Please design the side handle for a handheld rubber extruder, 1,000 a year. The operator's second hand steadies and pushes the tool with it, at up to 200 N across the handle, centred 70 mm out from its inner face. Use 250 N for margin.

An M10 x 30 hexagon bolt, 16 mm across flats, serves as its stud. It needs 21 mm of thread in a steel post, and a 5 mm lock nut sits between the post and the handle's inner face. The bolt goes in from the handle's outer end and has to turn with the handle.

The extruder's warm control box begins 14 mm inboard of that face, and the hand mustn't slide onto it, nor off the outer end. A soft sleeve will be moulded round the gripping length afterwards. The tool is stored flat, so stay within 46.5 mm of the handle's axis. Shops are dry, 5 to 35 C.

The bolt fixes the handle's floor: 30 - 21 - 5 leaves 4 mm under its head. That is the place to watch. On a ring of 16 by 10.2 mm, 250 N x 70 mm gives about 52 MPa, so I use glass-filled nylon, PA6-GF30, and want it tested.

Injection moulding forms all the details at once:

- **Hexagon seat.** It is 16.1 mm across flats and 2.5 mm deep, and turns the bolt with the handle.
- **Hollow.** It widens from 19.4 to 21.4 mm towards the open outer end, then further, so the core draws out and the bolt goes in there. It also avoids thick nylon.
- **Guard, 70 mm.** It stops the hand before the control box. At the other end a 36 mm rim keeps the hand on.
- **Bed for the sleeve.** From 22 to 119 mm the 27 mm body steps in by 1.5 mm, so the soft material ends against an edge. Between the steps the bed swells to 28.5 mm.

CAD program (FreeCAD, mm):

```python
"""Side handle."""

import math

import FreeCAD as App
import Part
from FreeCAD import Vector

HANDLE_L = 140
GUARD_D = 70
GUARD_Z = 4
SLEEVE_FROM = 22
SLEEVE_TO = 119
HANDLE_D, SLEEVE_D, HANDLE_END_D, HANDLE_FLOOR = 27, 34, 36, 4


def turned(profile):
    """The half section through (diameter, z) corners, revolved about Z."""
    points = [Vector(d / 2, 0, z) for d, z in profile]
    face = Part.Face(Part.makePolygon(points + points[:1]))
    return face.revolve(Vector(0, 0, 0), Vector(0, 0, 1), 360)


def swell(d_end, d_middle):
    """A barrel shape over the sleeve's length."""
    bottom = Vector(d_end / 2, 0, SLEEVE_FROM)
    middle = Vector(d_middle / 2, 0, (SLEEVE_FROM + SLEEVE_TO) / 2)
    top = Vector(d_end / 2, 0, SLEEVE_TO)
    axis_top = Vector(0, 0, SLEEVE_TO)
    axis_bottom = Vector(0, 0, SLEEVE_FROM)
    wire = Part.Wire([
        Part.Arc(bottom, middle, top).toShape(),
        Part.LineSegment(top, axis_top).toShape(),
        Part.LineSegment(axis_top, axis_bottom).toShape(),
        Part.LineSegment(axis_bottom, bottom).toShape(),
    ])
    return Part.Face(wire).revolve(Vector(0, 0, 0), Vector(0, 0, 1), 360)


def handle_core():
    """The hollow, with the seat for the stud's hexagon head."""
    core = turned([(0, 0), (10.2, 0), (10.4, HANDLE_FLOOR + 2.5), (19.4, HANDLE_FLOOR + 2.5), (21.4, HANDLE_L - 12), (HANDLE_END_D - 7, HANDLE_L - 3), (HANDLE_END_D - 6.5, HANDLE_L), (0, HANDLE_L)])
    corner_r = 8.05 / math.cos(math.pi / 6)
    corners = [
        Vector(corner_r * math.cos(i * math.pi / 3), corner_r * math.sin(i * math.pi / 3), HANDLE_FLOOR)
        for i in range(6)
    ]
    seat = Part.Face(Part.makePolygon(corners + corners[:1])).extrude(Vector(0, 0, 2.5))
    return core.fuse(seat).removeSplitter()


guard = turned([(0, 0), (21, 0), (22, GUARD_Z - 0.3), (GUARD_D, GUARD_Z + 0.9), (GUARD_D, GUARD_Z + 2.8), (HANDLE_D + 1.5, GUARD_Z + 3.8), (HANDLE_D, GUARD_Z + 4.6), (HANDLE_D, SLEEVE_FROM), (0, SLEEVE_FROM)])
grip = swell(HANDLE_D - 3, SLEEVE_D - 5.5)
end = turned([(0, SLEEVE_TO), (HANDLE_D, SLEEVE_TO), (HANDLE_D, HANDLE_L - 11), (HANDLE_D + 2, HANDLE_L - 8), (HANDLE_END_D, HANDLE_L - 4), (HANDLE_END_D, HANDLE_L - 1), (HANDLE_END_D - 2, HANDLE_L), (0, HANDLE_L)])

handle = guard.multiFuse([grip, end]).removeSplitter()
handle = handle.cut(handle_core()).removeSplitter()

result = handle
Part.show(result)
```
